Needed: a removable cover for the sloping end of a driverless tug, over a bay of electronics. It also holds an emergency stop button.

Datum: the middle of the slope's upper edge; x down the slope, y across, in mm.

- The opening is 240.7 long and 468 wide between welded walls, whose positions scatter by about a millimetre. The cover lies flush, 3 mm above its ledges. The lower end is open: there the cover runs out over the front wall's top edge, which lies 0.5 mm below it.
- The ledges run along both walls, inner edges at y ±214, with M4 threads at x 40.3 and 200.3, y ±224.
- The button has a 22 mm threaded neck and a 38 mm head. Below the cover its contact block reaches 19 mm to each side in y.
- The button must be easy to hit from one long side of the vehicle, and bears a slap of 250 N.
- No screw heads may stand proud. Hirers treat the vehicle roughly.
- 200 a year.

A flat 3 mm S235 sheet fills the ledges' depth exactly and still takes countersunk M4 heads. It is laser-cut, countersunk, chamfered and powder-coated, with no bends.

The sheet is 465 mm wide, which leaves 1.5 mm at each wall for the weld scatter, and it starts 1.5 mm below the upper edge. The countersinks leave room for that scatter too: they are 10 mm wide and 2.5 mm deep for heads of 8.96 mm, which lie 0.5 mm below the surface when centred. A ledge that sits 0.5 mm out with its wall lifts its heads by as much, and they end flush; in 9 mm countersinks they would stand 0.5 mm proud. The heads' cones reach down to the sheet's underside, so I ask the ledges' designer to countersink the threads 5 mm wide, as room for the screws' unthreaded necks.

I put the button's 22.3 mm hole at x 165, y −190, close to one wall. There the contact block clears the ledge by 5 mm, and a hand beside the vehicle finds it at once. It is also the stiff place. A 250 N slap 24 mm from the ledge bends the sheet with 5.7 N m. So near the ledge it spreads only about 24 mm to each side of the hole, and these 48 mm of sheet bear about 79 N/mm², a third of S235's yield point. In the middle of the 428 mm span the bending would be 27 N m. The sheet's whole length would share it, so the stress would be much the same, about 82 N/mm², but the sheet would give by nearly 4 mm; by the ledge it gives by less than 1 mm.

CAD program (build123d, mm):

```python
"""End cover. Its underside lies on z = 0, so the slope's surface and upper edge are at z = 3."""

import math
from build123d import *

DOWN = (0, 0, -1)
HIGH = (Align.CENTER, Align.CENTER, Align.MAX)
BOTH = (1, -1)
SINK = 2.5  # countersink for ISO 10642, in thread diameters; heads lie 0.5 deep, for the ledges' scatter
HALF_W = 240
WALL = 6
INNER = HALF_W - WALL
BROW_Z = 263
DECK_Z = 315
STEP_X, DECK_X = 895, 660
SLOPE_L = math.hypot(DECK_Z - BROW_Z, STEP_X - DECK_X)
LID_T = 3
SEAM = 1.5
LID_W = 2 * (INNER - SEAM)
LEDGE_W = 20
LEDGE_SCREWS = (-80, 80)
PANEL_HOLE = 22.3
END_STOP = (165, -190)


def level(spots, z, dx=0, dy=0):
    return [(x + dx, y + dy, z) for x, y in spots]


def sunk(size, spots, depth, way=DOWN):
    return dict(d=size + 1, spots=spots, depth=depth, way=way, sink=SINK * size)


def core_of(row):
    """Diameter and depth of the drill that goes before the tap."""
    return round(row["d"] - row["tap"] + 0.001, 1), row["depth"] + 3 * row["tap"]


def drill(rows):
    """Cuts rows of holes from the piece that is being built."""
    for row in rows:
        with Locations(*[Plane(spot, z_dir=-Vector(row["way"])) for spot in row["spots"]]):
            Cylinder(row["d"] / 2, row["depth"], align=HIGH, mode=Mode.SUBTRACT)
            if row.get("blind"):
                Cylinder(core_of(row)[0] / 2, core_of(row)[1], align=HIGH, mode=Mode.SUBTRACT)
            if row.get("sink"):
                Cone(row["d"] / 2, row["sink"] / 2, (row["sink"] - row["d"]) / 2, align=HIGH, mode=Mode.SUBTRACT)


LEDGE_Y = INNER - LEDGE_W / 2
COVER_SCREWS = [(SLOPE_L / 2 + x, s * LEDGE_Y) for x in LEDGE_SCREWS for s in BOTH]
END_COVER_HOLES = [sunk(4, level(COVER_SCREWS, LID_T), LID_T)]


def slope_blank(stop):
    """The sketch of a sloping cover, with the hole for its stop button."""
    with BuildSketch() as blank:
        with Locations((SEAM, 0)):
            RectangleRounded(SLOPE_L - SEAM, LID_W, 1, align=(Align.MIN, Align.CENTER))
        with Locations(stop):
            Circle(PANEL_HOLE / 2, mode=Mode.SUBTRACT)
    return blank.sketch


with BuildPart() as cover:
    extrude(slope_blank(END_STOP), LID_T)
    drill(END_COVER_HOLES)

result = cover.part
```
